Ten times a year we need a housing for the angle sensor on an exoskeleton's free joint. It sits on the joint's flat outer face, 85 mm across, which is the datum. The joint has a 37 mm bore whose bearing lies 2 mm below the face and must be held in; only its outer ring, outside 33.5 mm, may be touched. There are six M5 threads on a 60 mm circle, one of them at the front, and a 4 mm dowel at 30 mm radius, at the top. A magnet on the axle ends 1 mm above the face, and the sensor board, 49 mm across and 1.6 mm thick, must lie 4 mm above the face. Three M3 spacers, 30 mm long with 5 mm studs, on a 20.5 mm radius, stand on the board and carry a 3 mm lid, 79.5 mm across. A lead's 8 mm neck enters radially 28 mm above the face, at the front or 80° round from it toward the dowel. The room is dry.

Everything here is round about the joint's axis, so the case is a cup turned from 6061 bar and then drilled in a jig. Aluminium also leaves the magnet's field alone.

A pilot of 36.96 mm, 2 mm long, centres the cup in the joint's bore, and its end holds the bearing's outer ring. Its 33.5 mm bore clears the turning parts and opens the floor between magnet and board. The floor is 4 mm thick, which puts the board at its height and gives the three M3 spacers a thread.

The wall is 2.5 mm thick and rises 38.6 mm above the joint's face, level with the lid's top: 4 + 1.6 + 30 + 3. The 80 mm bore takes the lid with 0.25 mm all round. Two 8 mm ports, 80° apart, let one case serve either lead position.

The model, in build123d:

```python
"""Sensor case. Cup of the angle sensor; its pilot holds the joint's bearings in.

z runs outward along the joint's axis from 15 mm below the joint's outer face, which lies at FACE_Z; x points to the front, y up.
"""

import math
from functools import cache
from build123d import *

LEAD_IN = 0.5
CLEAR = {3: 3.4, 4: 4.5, 5: 5.5}
B6805 = (25, 37, 7)
DRUM_D = 85
LUG_T = 30
FACE_Z = LUG_T / 2
SEAT_Z, SEAT_LIP_D, SPACER_T = -4, 33.5, 3
PILOT_Z = SEAT_Z + 2 * B6805[2] + SPACER_T
MODULE_R = 30
MODULE_SCREWS = 6
MODULE_DOWEL = 4
POD_WALL, POD_FLOOR, POD_LID = 2.5, 4, 3
BOARD_T = 1.6
BOARD_R = 20.5
PILLAR_L = 30
BOARD_Z = FACE_Z + POD_FLOOR
LID_Z = BOARD_Z + BOARD_T + PILLAR_L
POD_Z = LID_Z + POD_LID
PORT_D, PORT_Z, PORTS = 8, 43, (0, 80)


def polar(r, angle):
    return r * math.cos(math.radians(angle)), r * math.sin(math.radians(angle))


def circle_of(r, count, start=0):
    return [polar(r, start + 360 * k / count) for k in range(count)]


def at_height(z, points, down=False):
    """Places on the level z; down turns them over, for features that enter from below."""
    return [Location((x, y, z), (180 * down, 0, 0)) for x, y in points]


def half_section(*points):
    """The section of a turned shape through (radius, z) corners; a third number chamfers that corner."""
    corners = []
    for before, p, after in zip(points[-1:] + points[:-1], points, points[1:] + points[:1]):
        for q in (before, after) if len(p) > 2 else ():
            k = p[2] / math.dist(p[:2], q[:2])
            corners.append((p[0] + (q[0] - p[0]) * k, p[1] + (q[1] - p[1]) * k))
        corners += [p] if len(p) == 2 else []
    with BuildSketch(Plane.XZ) as sketch:
        Polygon(*corners, align=None)
    return sketch.sketch


def turned(*points):
    with BuildPart() as part:
        revolve(half_section(*points), Axis.Z)
    return part.part


def ring(bore, outside, z0, z1, edge=0.0):
    c = (edge,) if edge else ()
    inner = c if bore else ()
    return turned((bore / 2, z0, *inner), (outside / 2, z0, *c), (outside / 2, z1, *c), (bore / 2, z1, *inner))


@cache
def plain(d, depth):
    return ring(0, d, -depth, 0)


def cut(tool, places):
    with Locations(*places):
        add(tool, mode=Mode.SUBTRACT)


MODULE_HOLES = circle_of(MODULE_R, MODULE_SCREWS)
DOWEL_HOLE = polar(MODULE_R, 90)
BOARD_HOLES = circle_of(BOARD_R, 3, 30)


def module_holes(top):
    cut(plain(CLEAR[5], top - FACE_Z), at_height(top, MODULE_HOLES))
    cut(plain(MODULE_DOWEL + 0.1, top - FACE_Z), at_height(top, [DOWEL_HOLE]))


def port(angle):
    return Rot(0, 0, angle) * Plane((DRUM_D / 2, 0, PORT_Z), x_dir=(0, 0, 1), z_dir=(1, 0, 0)).location


with BuildPart() as case:
    revolve(half_section((SEAT_LIP_D / 2, PILOT_Z), (B6805[1] / 2 - 0.02, PILOT_Z, 0.3), (B6805[1] / 2 - 0.02, FACE_Z), (DRUM_D / 2, FACE_Z, LEAD_IN),
                         (DRUM_D / 2, POD_Z, 0.8),
                         (DRUM_D / 2 - POD_WALL, POD_Z, 0.3), (DRUM_D / 2 - POD_WALL, BOARD_Z), (SEAT_LIP_D / 2, BOARD_Z)), Axis.Z)
    module_holes(BOARD_Z)
    cut(plain(3, POD_FLOOR), at_height(BOARD_Z, BOARD_HOLES))
    cut(plain(PORT_D, 2 * POD_WALL), [port(angle) for angle in PORTS])

result = case.part
```
